- Guides the push rod of a welding gun's actuator where it leaves the housing.
- Rod: hardened and ground steel, 39.95 mm in diameter.
- Housing: an aluminium nose, bored to suit this part. Behind the rod's scraper there are 33 mm of length, and the nose's spigot limits the outside to well under 66 mm.
- Motion: 111 mm strokes at up to 125 mm/s, many times an hour.
- Side load: about 1.2 kN by estimate, with the rod furthest out.
- Grease is scarce, and some fine dirt gets past the scraper.
- It must stay put without screws and be replaceable.
- 150 a year.

A sliding rod with little grease and some dirt suits phosphor bronze, which runs on hard steel without seizing. The bush is turned from cored bar, with seat and bore in one chucking so that they run true to each other.

At 30 mm long it fills most of the room and leaves a 3 mm shoulder in front. The pressure is then 1,200 / (40 x 30) = 1 MPa, which is light for bronze.

The wall is 3 mm. The outside is 46.06 mm for a 46 mm seat, so the press fit alone holds it. Pressing closes the bore, so it is made 40.04 mm and ends near 40.00, which leaves about 0.05 mm of play on the rod. A 1 mm chamfer on one outer edge leads the bush into its seat, and one at each end of the bore leads the rod in.

The part in build123d (millimetres):

```python
"""Guide bush."""

from build123d import *

PRESS = 0.06
CLOSE_IN = 0.04                         # a bush is bored this much over, and closes as it is pressed in
ROD_D = 40
GUIDE_D = 46
GUIDE_L = 30


def outline(plane, *corners):
    """A polygon of corners (x, y) or (x, y, radius)."""
    with BuildSketch(plane) as sketch:
        Polygon(*[c[:2] for c in corners], align=None)
        for c in corners:
            if len(c) > 2:
                fillet(sketch.vertices().sort_by_distance((*c[:2], 0))[0], c[2])
    return sketch.sketch


def half_section(*corners, plane=Plane.XZ):
    """The half section of a turned piece: corners (diameter, z) or (diameter, z, chamfer)."""
    spots, points = [Vector(c[0] / 2, c[1]) for c in corners], []
    for k, c in enumerate(corners):
        beside = spots[k - 1], spots[(k + 1) % len(spots)]
        points += [spots[k] + (s - spots[k]).normalized() * c[2] for s in beside] if len(c) > 2 else [spots[k]]
    return outline(plane, *[(p.X, p.Y) for p in points])


with BuildPart() as bush:
    revolve(half_section((ROD_D + CLOSE_IN, 0, 1), (GUIDE_D + PRESS, 0, 1), (GUIDE_D + PRESS, GUIDE_L), (ROD_D + CLOSE_IN, GUIDE_L, 1)), Axis.Z)

result = bush.part
```
